This tank holds 200 litres of thinned paint (1.1 kg/l) on a towed trailer, ten a year, in full sun. Measured from a point on the midline at floor level, with y forward, it rests on four bearers 25 mm wide at y = 33, 241, 449 and 657, and a cross member ahead of y = 850. It needs 4 mm of play to stops at y = 20.5 behind, x = ±319 beside (y = 183) and x = ±429.5, y = 884.5 at the front corners. Posts end at y = -5, uprights stand at x = ±372 from y = 310 to 360, and a shelf crosses 554 mm above the floor. Side rails fill x = ±322 to ±372, level with the bearers, and a drawbar 50 mm wide runs forward along the midline from y = 360, its top 50 mm below the floor. It takes a filler neck with a 194 mm spigot, three ports with 34 mm spigots (suction, return, drain) and four hold-down pads. It must empty fully, survive filling to the brim, and offer a place for a can while filling.

For ten large hollow vessels a year I choose rotational moulding in HDPE: one simple two-part mould, no seams and no core. The wall is 5 mm. With paint up to the roof, 542 mm deep, the floor bends between bearers 183 mm apart at about 4 MPa.

The mould parts 280 mm up, where the plan is widest, with 5 degrees of draft below and 1.5 above. The sides draw in to x = ±368 at the uprights and widen to ±450 ahead of them. Arches in the lower sides bring the walls in to the side stops.

A sump, 320 × 140 × 40 mm, hangs between the last two bearers, for suction and drain to draw the last paint from. On level floors and arch tops paint would stay in puddles, so all of them fall by 1 degree: the arch tops inward, the sump's floor to the drain, which lifts its far end by 4 mm, and the tank's floor from all sides to the sump, which lifts its rear edge by 8 mm. Beyond the drain less than 1 ml stays. The falls take 2 litres of room, so 200 litres stand 3 mm higher. They also cut into the rounding at the walls' feet, and the edge left there gets a radius of 5 mm in the mould.

I ask the frame's designer for packers cut to the floor: 7.6 mm thick on the rear bearer, 4 to 5 mm on the next, up to 3 mm on the two beside the sump and 4 to 6.5 mm on the cross member. The pads' designer is asked to make them 7 mm longer behind and 3 mm longer ahead, and the suction tube's designer to make it 1 mm shorter. Pads and drain port stand square to the floor, 1 degree off plumb. The front has a step 305 mm up, which stiffens it and takes the can. Shallow beads stiffen the roof and rear wall. The holes are cut after moulding, and the pads are welded on without piercing the floor.

The model, in FreeCAD:

```python
"""Tank."""

import math
import FreeCAD as App
import Part
from FreeCAD import Vector

UP = Vector(0, 0, 1)
DOWN = Vector(0, 0, -1)
RIGHT = Vector(1, 0, 0)
AHEAD = Vector(0, 1, 0)
TUBE = 50
FRAME_HALF = 372
STOP_PLAY = 4
STOP_PLATE_T = 3
TANK_WALL = 5
TANK_H = 542
TANK_PARTING = 280
TANK_L = 905
TANK_SIDE = [(402, 0, 55), (368, 280, 200), (368, 377, 25), (450, 445, 60), (450, TANK_L, 60)]  # plan: x, y, corner radius
TANK_DRAFT, TANK_EDGE = (5, 1.5), (15, 40)  # below and above the parting
ROOF_BREAK, ROOF_FALL, ROOF_R = 625, 7, 400
STEP_W, STEP_Y, STEP_Z, STEP_DRAFT, STEP_R, STEP_RIM_R = 620, 625, 305, 4, (60, 25), 15  # stiffens the front, and takes a can while filling
SUMP_Y, SUMP_W, SUMP_L, SUMP_DEEP, SUMP_DRAFT, SUMP_R = 545, 320, 140, 40, 15, (45, 12)  # under the filler
SUMP_RIM, DRAIN_FALL = 8, math.tan(math.radians(1))  # a level rim for the rounding of the sump's mouth; the fall of floors and arch tops
ARCH_X, ARCH_H, ARCH_SPAN, ARCH_R = FRAME_HALF - TUBE - STOP_PLATE_T - STOP_PLAY, 95, (145, 665), 60  # over the side rails
LABEL_X, LABEL_Z, LABEL_PROUD = (-325, -136), (246, 325), 1.5
BEAD_Y, BEAD_Z, BEAD_L, BEAD_W, BEAD_DEEP = (110, 220), (365, 445), 560, 50, 4  # stiffen roof and rear wall
NECK_AT = (130, 470)
NECK_HOLE = 194
PORT_HOLE = 34
SUCTION_AT, RETURN_AT, DRAIN_AT = (-30, SUMP_Y - 10), (285, 470), (-100, SUMP_Y)

YZ = App.Rotation(Vector(1, 1, 1), 120)  # turns x to y, y to z and z to x


def rod(start, direction, d, length):
    """A round bar, also the tool for a bore."""
    return Part.makeCylinder(d / 2, length, start, direction)


def outline(corners, grow=0, z=0):
    """A closed wire round counterclockwise corners (x, y, radius), offset outward by grow."""
    points = [Vector(x, y, z) for x, y, r in corners]
    bends = []
    for i, (x, y, r) in enumerate(corners):
        a = (points[i] - points[i - 1]).normalize()
        b = (points[(i + 1) % len(points)] - points[i]).normalize()
        turn, k = a.x * b.y - a.y * b.x, 1 + a.dot(b)
        corner = points[i] + Vector(a.y + b.y, -a.x - b.x, 0) * (grow / k)
        if r:
            r += grow if turn > 0 else -grow
            reach = r * abs(turn) / k
            middle = corner + (b - a).normalize() * (r * (1 / math.sqrt(k / 2) - 1))
            bends.append((corner - a * reach, middle, corner + b * reach))
        else:
            bends.append((corner,))
    edges = []
    for i, bend in enumerate(bends):
        edges.append(Part.LineSegment(bends[i - 1][-1], bend[0]).toShape())
        if len(bend) == 3:
            edges.append(Part.Arc(*bend).toShape())
    return Part.Wire(edges)


def drafted(corners, grow, z, height, taper):
    """A prism from z, up or down, that narrows by the taper."""
    end = grow - abs(height) * math.tan(math.radians(taper))
    return Part.makeLoft([outline(corners, grow, z), outline(corners, end, z + height)], True, True)


def rectangle(x, y, r=0):
    return [(x[0], y[0], r), (x[1], y[0], r), (x[1], y[1], r), (x[0], y[1], r)]


def seams(shape, *parts):
    """The edges of the shape where faces of different parts meet."""
    old = Part.makeCompound([e for p in parts for e in p.Edges])
    found = []
    for e in shape.Edges:
        middle = Part.Vertex(e.valueAt((e.FirstParameter + e.LastParameter) / 2))
        if old.distToShape(middle)[0] > 0.01:
            found.append(e)
    return found


def tank_arch(inset):
    rear, front = ARCH_SPAN
    corners = [(rear - 70, -ARCH_H, 0), (front + 70, -ARCH_H, 0), (front, ARCH_H, ARCH_R), (rear, ARCH_H, ARCH_R)]
    face = Part.Face(outline(corners, inset))
    face.Placement = App.Placement(Vector(ARCH_X - inset, 0, 0), App.Rotation(AHEAD, TANK_DRAFT[0]) * YZ)
    arch = face.extrude(Vector(1, 0, DRAIN_FALL) * 200)  # its top sheds the paint inward
    inner = min(arch.Faces, key=lambda f: f.CenterOfMass.x)
    arch = arch.makeFillet(15 + inset, [e for e in inner.Edges if e.CenterOfMass.z > -ARCH_H / 2])
    return Part.makeCompound([arch, arch.mirror(Vector(0, 0, 0), RIGHT)])


def tank_step(inset):
    corner, root = STEP_R
    corners = rectangle((-STEP_W / 2, STEP_W / 2), (STEP_Y, STEP_Y + TANK_L), corner)
    step = drafted(corners, inset, STEP_Z - inset, TANK_H - STEP_Z + 20, -STEP_DRAFT)
    return step.makeFillet(root + inset, [e for e in step.Edges if e.BoundBox.ZMax < STEP_Z - inset + 1])


def tank_sump(inset):
    corner, edge = SUMP_R
    corners = rectangle((-SUMP_W / 2, SUMP_W / 2), (SUMP_Y - SUMP_L / 2, SUMP_Y + SUMP_L / 2), corner)
    sump = drafted(corners, -0.75 * inset, inset, -SUMP_DEEP - 5, SUMP_DRAFT)
    sump = sump.cut(rod(Vector(DRAIN_AT[0], SUMP_Y, inset - SUMP_DEEP), Vector(DRAIN_FALL, 0, -1), 2 * SUMP_W, 20))  # its floor falls to the drain
    floor = min(sump.Faces, key=lambda f: f.CenterOfMass.z)
    return sump.makeFillet(edge - inset, floor.Edges)


def bead(length, width):
    """The tool for a bead, from its bottom at z = 0."""
    x, wires = (length - width) / 2, []
    for z in (0, BEAD_DEEP + 1):
        r = width / 2 + z * math.tan(math.radians(65))
        wires.append(Part.Wire([
            Part.LineSegment(Vector(-x, -r, z), Vector(x, -r, z)).toShape(),
            Part.Arc(Vector(x, -r, z), Vector(x + r, 0, z), Vector(x, r, z)).toShape(),
            Part.LineSegment(Vector(x, r, z), Vector(-x, r, z)).toShape(),
            Part.Arc(Vector(-x, r, z), Vector(-x - r, 0, z), Vector(-x, -r, z)).toShape(),
        ]))
    return Part.makeLoft(wires, True, True)


def tank_body(inset):
    """All that lies at least so far inside the mould's face."""
    plan, fall = TANK_SIDE + [(-x, y, r) for x, y, r in reversed(TANK_SIDE)], math.tan(math.radians(ROOF_FALL))
    body = drafted(plan, -inset, TANK_PARTING, TANK_H - TANK_PARTING + 10, TANK_DRAFT[1])
    body = body.fuse(drafted(plan, -inset, TANK_PARTING, inset - TANK_PARTING, TANK_DRAFT[0]))
    corners = [
        (-50, TANK_H, 0),
        (ROOF_BREAK, TANK_H, ROOF_R),
        (ROOF_BREAK + 400, TANK_H - 400 * fall, 0),
        (ROOF_BREAK + 400, TANK_H + 50, 0),
        (-50, TANK_H + 50, 0),
    ]
    roof = Part.Face(outline(corners, inset, -500))
    roof.Placement = App.Placement(Vector(0, 0, 0), YZ)
    body = body.cut(roof.extrude(RIGHT * 1000))
    walls = [f for f in body.Faces if f.BoundBox.ZLength > 100]
    body = body.makeFillet(TANK_EDGE[1] - inset, [e for f in walls for e in f.Edges if e.BoundBox.ZMin > TANK_H - 60])
    body = body.makeFillet(TANK_EDGE[0] - inset, [e for e in body.Edges if e.BoundBox.ZMax < inset + 1])

    for tool, radius in ((tank_arch(inset), 12), (tank_step(inset), STEP_RIM_R)):
        hollowed = body.cut(tool)
        body = hollowed.makeFillet(radius - inset, seams(hollowed, body, tool))

    for angle in range(0, 360, 45):  # the floor falls to the sump from all sides
        way = Vector(math.cos(math.radians(angle)), math.sin(math.radians(angle)), 0)
        reach = abs(way.x) * (SUMP_W / 2 - SUMP_R[0]) + abs(way.y) * (SUMP_L / 2 - SUMP_R[0]) + SUMP_R[0] + SUMP_RIM
        body = body.cut(rod(Vector(0, SUMP_Y, inset) + way * reach, way * DRAIN_FALL + DOWN, 2 * TANK_L, 20))  # the edge left at the walls' feet gets a radius of 5 in the mould
    body = body.fuse(tank_sump(inset))
    rim = min([f for f in body.Faces if f.BoundBox.ZLength < 0.1], key=lambda f: f.BoundBox.ZMin)  # the rim is the lowest level face
    mouth = [w for w in rim.Wires if not w.isSame(rim.OuterWire)][0]
    body = body.makeFillet(8 + inset, mouth.Edges)

    roof_bead = bead(BEAD_L + inset / 2, BEAD_W + inset / 2)
    beads = [roof_bead.translated(Vector(0, y, TANK_H - inset - BEAD_DEEP)) for y in BEAD_Y]
    rear_wall = App.Placement(Vector(0, 0, TANK_PARTING), App.Rotation(RIGHT, 90 - TANK_DRAFT[1]))
    rear_bead = bead(BEAD_L + inset / 2, BEAD_W / 2 + inset / 2)
    for z in BEAD_Z:
        beads.append(rear_bead.translated(Vector(0, z - TANK_PARTING, -inset - BEAD_DEEP)).transformed(rear_wall.toMatrix()))
    for tool in beads:
        body = body.cut(tool)

    label = drafted(rectangle(LABEL_X, LABEL_Z), -inset / 4, LABEL_PROUD - inset, -9, -58)
    upright = App.Placement(Vector(0, 0, 0), App.Rotation(RIGHT, 90))
    return body.fuse(label.transformed(upright.toMatrix()))


tank = tank_body(0).cut(tank_body(TANK_WALL))
tank = tank.cut(rod(Vector(*NECK_AT, TANK_H), DOWN, NECK_HOLE, 2 * TANK_WALL))
for spot in (SUCTION_AT, RETURN_AT):
    tank = tank.cut(rod(Vector(*spot, TANK_H), DOWN, PORT_HOLE, 2 * TANK_WALL))
tank = tank.cut(rod(Vector(*DRAIN_AT, -SUMP_DEEP - 1), UP - RIGHT * DRAIN_FALL, PORT_HOLE, 2 * TANK_WALL))  # square to the sump's floor

result = tank
Part.show(result)
```
